We need the plate that holds three magnet pole pieces up against their seals and carries three gripping elements below. Datum: underside, centre of the row.

- Pole pieces at x = 0 and ±40.5: foot 30 mm round, 28.6 across flats in x, 7.8 high, ending flush with the underside. Above it is a flange 32.6 × 1.2. Each piece carries north and south.
- Block above, 121 × 40 mm: a 1.5 mm O-ring lies over each flange in a 1.1 deep groove and needs 20% squeeze. M3 threads at x = ±24.3 and ±56.7, y = ±9.6. Two 3 mm pins reach 4 mm down at x = ±16.2, y = 9.6.
- Elements below: M3 clearance holes on a 32 mm square round each axis, and two 3.1 × 4.5 mm locating holes at ±17 in x.

Air pushes each pole piece down with 468 N; each element pulls 243 N. 600 a year.

The plate surrounds both poles of each magnet, so steel would short them. I mill it from 6061 in two set-ups and anodise it.

The seal sets the thickness. Flange top is at 9.0 mm, and 20% squeeze on a 1.5 mm cord needs 1.2 mm of height. With a 1.1 mm groove above, the plate is 9.1 mm thick. Each flange rests in a 32.8 mm seat, 1.3 deep, and the flatted window below has 0.08 mm of play, which clocks the poles.

Eight counterbored M3 screws hold the plate to the block. The inner four also hold the middle unit and see most, about (468 + 243) / 2 = 356 N each. Counterbores 3.2 mm deep sink the heads.

One block pin enters a round hole. The other enters a slot 3.8 mm long, so an error in pin spacing cannot jam it. The element threads run right through for the longest engagement. Two pressed dowels per unit key each element.

The part in build123d (millimetres):

```python
"""Housing base. Holds the pole shoes against their O-rings in the block, and takes the ring elements. z = 0 is its underside."""

import math
from build123d import *

PITCH, WIDTH, CORNER = 40.5, 40, 4.3
LENGTH = 2 * PITCH + WIDTH
UNITS = [(PITCH, 0), (0, 0), (-PITCH, 0)]
LIP_H = 3.1
WAIST_H = 6
BASE_H = LIP_H + WAIST_H
WAIST_INSET = 0.5
SEAM = 0.3
M3 = (3, 0.5, 2.5)
DRILL_POINT, LEAD_IN = 140, 0.3
CARRIER_SQUARE = 32
M3_CLEAR = 3.4
BASE_SCREW_X, BASE_SCREW_Y, BASE_CBORE_D, BASE_CBORE_H = 16.2, 9.6, 5.8, 3.2
DOWEL_D = 3
DOWEL_DEPTH = 4
DOWEL_FIT = 0.03
DOWEL_DRILL, DOWEL_DRILLED, DOWEL_SLOT, DOWEL_SLOT_H = 2.8, 5.5, 3.8, 4.5  # the second dowel only clocks, in a slot
KEY_X = 17
SHOE_FOOT_D, SHOE_FLATS, SHOE_PLAY, SHOE_WINDOW_R = 30, 28.6, 0.08, 2.1  # the flats clock it in the base
SHOE_SEAT_D = 32.8
SHOE_SEAT_H = 1.3
SHOE_FOOT_H = BASE_H - SHOE_SEAT_H  # so that it ends flush with the base


def square(side):
    return [(x * side / 2, y * side / 2) for x, y in ((1, 1), (-1, 1), (-1, -1), (1, -1))]


def on_units(points, units=UNITS):
    return [(ux + x, uy + y) for ux, uy in units for x, y in points]


CARRIER_SCREWS = on_units(square(CARRIER_SQUARE))
BASE_SCREWS = on_units([(x * BASE_SCREW_X, y * BASE_SCREW_Y) for x, y in square(2)], UNITS[::2])
DOWELS = [(BASE_SCREW_X, BASE_SCREW_Y), (-BASE_SCREW_X, BASE_SCREW_Y)]
KEYS = [(KEY_X, 0), (-KEY_X, 0)]


def at_under(points, z):
    """Planes that look down, for holes in an underside."""
    return [Plane((x, y, z), z_dir=(0, 0, -1)) for x, y in points]


def point_height(d):
    return d / 2 / math.tan(math.radians(DRILL_POINT / 2))


class Drilled(BasePartObject):
    """A hole that ends in the drill's point, or flat; it may be tapped, and chamfered at its mouth."""

    def __init__(self, d, depth, thread=0, thread_depth=0, mouth=0, flat=False):
        r = (thread or d) / 2
        outline = [(0, 0), (r + mouth, 0)] + [(r, -mouth)] * bool(mouth)
        if thread:
            outline += [(r, -thread_depth), (d / 2, -thread_depth)]
        outline += [(d / 2, -depth), (0, -depth - (0 if flat else point_height(d)))]
        section = Face(Wire.make_polygon([(x, 0, z) for x, z in outline]))
        super().__init__(Solid.revolve(section, 360, Axis.Z), mode=Mode.SUBTRACT)


def dowel_seat():
    Drilled(DOWEL_D - DOWEL_FIT, DOWEL_DEPTH, mouth=LEAD_IN, flat=True)
    Drilled(DOWEL_DRILL, DOWEL_DRILLED)


def plate_outline(length=LENGTH, inset=0):
    with BuildSketch() as outline:
        Rectangle(length - 2 * inset, WIDTH - 2 * inset)
        chamfer(outline.vertices(), CORNER - inset * (2 - math.sqrt(2)))
    return outline.sketch


def flatted(d, x_size, y_size, radius=0):
    """A circle with two flats."""
    with BuildSketch() as outline:
        Circle(d / 2)
        Rectangle(x_size or 2 * d, y_size or 2 * d, mode=Mode.INTERSECT)
        if radius:
            fillet([v for v in outline.vertices() if abs(v.X) > 0.1 and abs(v.Y) > 0.1], radius)
    return outline.sketch


def shoe_window():
    """The opening in the base for a pole shoe's foot."""
    return flatted(SHOE_FOOT_D + SHOE_PLAY, SHOE_FLATS + SHOE_PLAY, 0, SHOE_WINDOW_R)


def dowel_slot():
    with BuildSketch() as outline:
        SlotOverall(DOWEL_SLOT, DOWEL_D + 2 * DOWEL_FIT)
    return outline.sketch


with BuildPart() as base:
    with BuildSketch():
        add(plate_outline())
    extrude(amount=LIP_H)
    with BuildSketch(Plane.XY.offset(LIP_H)):
        add(plate_outline(inset=WAIST_INSET))
    extrude(amount=WAIST_H)
    chamfer(base.edges().group_by(Axis.Z)[0] + base.edges().group_by(Axis.Z)[-1], SEAM)
    with Locations((0, 0, BASE_H)), Locations(*UNITS):
        Drilled(SHOE_SEAT_D, SHOE_SEAT_H, flat=True)
    with BuildSketch(), Locations(*UNITS):
        add(shoe_window())
    extrude(amount=SHOE_FOOT_H, mode=Mode.SUBTRACT)
    chamfer(base.edges(Select.LAST).group_by(Axis.Z)[-1], LEAD_IN)
    with Locations(*at_under(on_units(KEYS), 0)):
        dowel_seat()
    with Locations(*at_under(CARRIER_SCREWS, 0)):
        Drilled(M3[0], BASE_H, mouth=LEAD_IN)  # tapped through
    with Locations(*at_under(BASE_SCREWS, 0)):
        Drilled(BASE_CBORE_D, BASE_CBORE_H, flat=True)
        Drilled(M3_CLEAR, BASE_H)
    with Locations((*DOWELS[0], BASE_H)):
        Drilled(DOWEL_D + DOWEL_FIT, BASE_H, mouth=LEAD_IN)
    with BuildSketch(Plane.XY.offset(BASE_H)), Locations(DOWELS[1]):
        add(dowel_slot())
    extrude(amount=-DOWEL_SLOT_H, mode=Mode.SUBTRACT)
    chamfer(base.edges(Select.LAST).group_by(Axis.Z)[-1], LEAD_IN)

result = base.part
```
